- Upper plate of a small quadcopter's body. It ties four arms together and carries the battery.
- Datum: plate centre, underside; +y is the rear.
- Arm stations: on each diagonal, 76.25 mm out, a boss 9.7 mm (radial) x 8.1 mm rises 1.5 mm into the plate. Four M3 screws stand round it, at ±5.75 mm radially and ±11 mm across.
- On top: battery 34 x 103 mm, 180 g, lengthwise on y. A strap 20 mm wide and 1.5 mm thick crosses it at y = 2.
- Underneath: electronics stuck on from y = -69.5 to -30.5 and from y = 29 to 51.
- The battery's plug enters a socket below at y = 73; keep that open.
- A hard landing puts up to 240 N in the plate's plane at one station, and bends the plate.
- The shop can't cut carbon fibre.
- 1,000 a year.

With carbon ruled out, I take phenolic laminate: it is light, it insulates, and a router cuts it from flat sheet in one set-up. A thousand a year doesn't pay for a blanking die.

The outline is a 142 mm square with its corners cut. It ends at y = 71, just short of the battery socket's mouth. The cut corners still leave 2.7 mm between the outer screw holes and the edge. Windows of 10 x 8.4 mm give each boss 0.15 mm of play a side, so the bosses place the arms, and the screws run free in 3.2 mm holes.

Both sides draw in to a waist 96 mm wide. Its straight edge, about 27 mm long, keeps the 20 mm strap from wandering, and the strap passes between the two groups of electronics. Two slots of 3 x 40 mm beside the pack give a second, shorter route.

Direct stress is small: 240 N over 90 x 2 mm is 1.3 MPa. Bending sets the 2 mm thickness. I estimate 42 MPa at the slots' ends, to be tested.

The part in FreeCAD (millimetres):

```python
"""Top plate."""

import math
import FreeCAD as App
import Part
from FreeCAD import Vector

ARMS = (225, 315, 45, 135)  # front right, front left, rear left, rear right
M3_CLEAR = 3.2
BODY_HALF, BODY_CORNER = 71, 20
STATION_X, STATION_PITCH = 76.25, (11.5, 22)
WINDOW, WINDOW_R = (10, 8.4), 1.2
PLATE_T, PLATE_R = 2, 3
PLATE_SIDE = [(BODY_HALF, 45), (53, 28), (48, 14)]  # from a lobe in to the waist
STRAP_SLOT, STRAP_SLOT_X = (3, 40), 17  # beside the pack: a second way for the strap


def turned(x, y, angle):
    c, s = math.cos(math.radians(angle)), math.sin(math.radians(angle))
    return x * c - y * s, x * s + y * c


STATION_SCREWS = [(STATION_X + i * STATION_PITCH[0] / 2, j * STATION_PITCH[1] / 2) for i in (-1, 1) for j in (-1, 1)]
FRAME_SCREWS = [turned(x, y, angle) for angle in ARMS for x, y in STATION_SCREWS]
CUT_CORNER = [(BODY_HALF - BODY_CORNER, BODY_HALF), (BODY_HALF, BODY_HALF - BODY_CORNER)]
PLATE_QUARTER = CUT_CORNER + PLATE_SIDE
PLATE_RIGHT = PLATE_QUARTER + [(x, -y) for x, y in PLATE_QUARTER[::-1]]
PLATE_OUTLINE = PLATE_RIGHT + [(-x, y) for x, y in PLATE_RIGHT[::-1]]  # clockwise


def round_corners(prism, radius):
    """Fillet the upright edges of a prism as thick as the plate."""
    upright = [e for e in prism.Edges if abs(e.CenterOfMass.z - PLATE_T / 2) < 1e-4]
    return prism.makeFillet(radius, upright)


def station_openings():
    """The window and the four screw holes of every arm station."""
    corner = Vector(STATION_X - WINDOW[0] / 2, -WINDOW[1] / 2, 0)
    window = round_corners(Part.makeBox(WINDOW[0], WINDOW[1], PLATE_T, corner), WINDOW_R)
    windows = [window.rotated(Vector(0, 0, 0), Vector(0, 0, 1), angle) for angle in ARMS]
    screws = [Part.makeCylinder(M3_CLEAR / 2, PLATE_T, Vector(x, y, 0)) for x, y in FRAME_SCREWS]
    return windows + screws


def strap_slot(x):
    """A slot along y, centred on x."""
    r = STRAP_SLOT[0] / 2
    h = STRAP_SLOT[1] / 2 - r
    a, b = Vector(x + r, -h, 0), Vector(x + r, h, 0)
    c, d = Vector(x - r, h, 0), Vector(x - r, -h, 0)
    wire = Part.Wire([
        Part.LineSegment(a, b).toShape(),
        Part.Arc(b, Vector(x, h + r, 0), c).toShape(),
        Part.LineSegment(c, d).toShape(),
        Part.Arc(d, Vector(x, -h - r, 0), a).toShape(),
    ])
    return Part.Face(wire).extrude(Vector(0, 0, PLATE_T))


openings = station_openings()
points = [Vector(x, y, 0) for x, y in PLATE_OUTLINE[::-1]]
outline = Part.Face(Part.makePolygon(points + points[:1]))
plate = round_corners(outline.extrude(Vector(0, 0, PLATE_T)), PLATE_R)
plate = plate.cut(openings + [strap_slot(x) for x in (-STRAP_SLOT_X, STRAP_SLOT_X)])

result = plate
Part.show(result)
```
